- This part holds a cable conduit beside the shoulder of a large robot, where the conduit leaves the column and starts its loop to the moving arm.
- Datum: the midpoint between two M10 threads, 60 mm apart, in a level milled pad on the column.
- The conduit clamp sits on a vertical face 113 mm outboard of the datum, with its centre 150 mm above the pad. The conduit runs across that face at 50° to the horizontal, rising to the right as seen from outside.
- Clamp: foot 30 × 104 mm, two M8 screws 84 mm apart across the conduit. It must come off from outside with one tool.
- Load: allow 200 N at the clamp for weight and drag, repeated with every arm movement.
- Workshop air, 10 to 55 °C, oil mist.
- 800 a year.

A level pad and a vertical clamp face call for an angle, and one bent strip gives it without a weld. I laser-cut it from 10 mm S235 and bend it once, with a 16 mm inner radius.

The clamp's screws go into threads in the bracket itself. Ten millimetres gives M8 a full 10 mm of thread, and this sets the thickness. Strength doesn't: 200 N × 150 mm over a modulus of 78 × 10² / 6 = 1,300 mm³, beside the two screw holes, is 23 N/mm².

The clamp lies askew, so its foot covers about 99 mm across and reaches 45 mm above its centre. A width of 100 mm and a height of 200 mm support all of it. The foot runs 25 mm past the M10 screws on the inner side. Powder coat protects it.

The model, in CadQuery:

```python
"""Shoulder cable bracket."""

import math
import cadquery as cq

CLEAR = {3: 3.4, 4: 4.5, 5: 5.5, 6: 6.6, 8: 9, 10: 11, 12: 13.5, 16: 17.5, 20: 22, 24: 25}
BEND_R = {6: 6, 10: 16}  # inner radius of a bend, by thickness
CLAMP_SCREWS = [(0, -42), (0, 42)]
ANGLE_T = 10
ANGLE_W = 100
ANGLE_TOE = 25
ANGLE_REACH = 113
ANGLE_H = 200
ANGLE_SCREWS = [(-30, 0), (30, 0)]
ANGLE_CLAMP = cq.Plane(
    origin=(0, -ANGLE_REACH, 150),
    xDir=(math.cos(math.radians(50)), 0, math.sin(math.radians(50))),
    normal=(0, -1, 0),
)

inner, outer = BEND_R[ANGLE_T], BEND_R[ANGLE_T] + ANGLE_T
flat = ANGLE_REACH - outer

bracket = (
    cq.Workplane("YZ")
    .moveTo(ANGLE_TOE, 0)
    .lineTo(-flat, 0)
    .tangentArcPoint((-ANGLE_REACH, outer), relative=False)
    .lineTo(-ANGLE_REACH, ANGLE_H)
    .lineTo(-ANGLE_REACH + ANGLE_T, ANGLE_H)
    .lineTo(-flat - inner, outer)
    .tangentArcPoint((-flat, ANGLE_T), relative=False)
    .lineTo(ANGLE_TOE, ANGLE_T)
    .close()
    .extrude(ANGLE_W / 2, both=True)
)

bracket = (
    bracket.copyWorkplane(cq.Workplane("XY", origin=(0, 0, ANGLE_T)))
    .pushPoints(ANGLE_SCREWS)
    .hole(CLEAR[10], ANGLE_T + 1)
)

bracket = (
    bracket.copyWorkplane(cq.Workplane(ANGLE_CLAMP))
    .pushPoints(CLAMP_SCREWS)
    .hole(8, ANGLE_T + 3)
)

result = bracket
```
